- Locks the folding mast of a robot, raised and folded.
- Datum: the mast's pivot axis, halfway between two fixed 3 mm steel cheeks, whose inner faces are 66 mm apart.
- The part lies parallel to the pivot. Locked, its centre is 26 mm from the axis, in a notch of each cheek; released, it has slid 4.5 mm inward.
- It slides in a plastic socket, 64 mm wide, with side walls about 5 mm thick, that turns with the mast. Notches and socket will be cut to suit, with 0.2 mm of play.
- The mast's tube leaves a passage 8 mm wide, which ends 30 mm from the axis.
- A rod with an M3 end pushes it, 9.5 mm to the left of the middle.
- Load: 15 N m about the pivot, either way.
- Dry, hand-operated; one per robot, 2,000 a year.

15 N m at 26 mm is 577 N, or 288 N on each cheek. Flat flanks spread that load better than a round pin, so the part is a piece of bright square bar, used as drawn.

At 6 mm it clears the 8 mm passage by 1 mm on each side, and its top at 29 mm stays below the passage's end. Shear is 288 / 36 = 8 MPa. From the middle of a socket wall to the middle of a cheek is about 5 mm, which bends the bar to 288 × 5 / 36 = 40 MPa between the walls, and to 288 × 5 / 31.5 = 46 MPa at the tapped hole. S235 is ample. The size is set by the M3 thread, which leaves 1.5 mm of steel on each side.

It is 72 mm long, so its ends lie flush with the cheeks' outer faces and use their full 3 mm. Sawing, one tapped hole, tumbling and blackening finish it.

CAD program (OpenSCAD, mm):

```openscad
// Pawl. Bright square bar, tapped M3 for its rod.
//
// The origin is the middle of the bar, 26 mm from the pivot's axis when locked; x runs to the right along the pivot, z away from it.

$fn = 96;

PLATE = 3;
SOCKET_W = 64;
LINING_T = 1;
CHEEK_GAP = SOCKET_W + 2 * LINING_T;
PAWL_BAR = 6;
PAWL_L = CHEEK_GAP + 2 * PLATE;
ROD_X = -9.5;

// Holes through a flat piece.
module holes(points, d, z = 0) {
    for (p = points)
        translate([p[0], p[1], z])
            cylinder(h = 20, d = d, center = true);
}

difference() {
    cube([PAWL_L, PAWL_BAR, PAWL_BAR], center = true);
    holes([[ROD_X, 0]], 3);
}
```
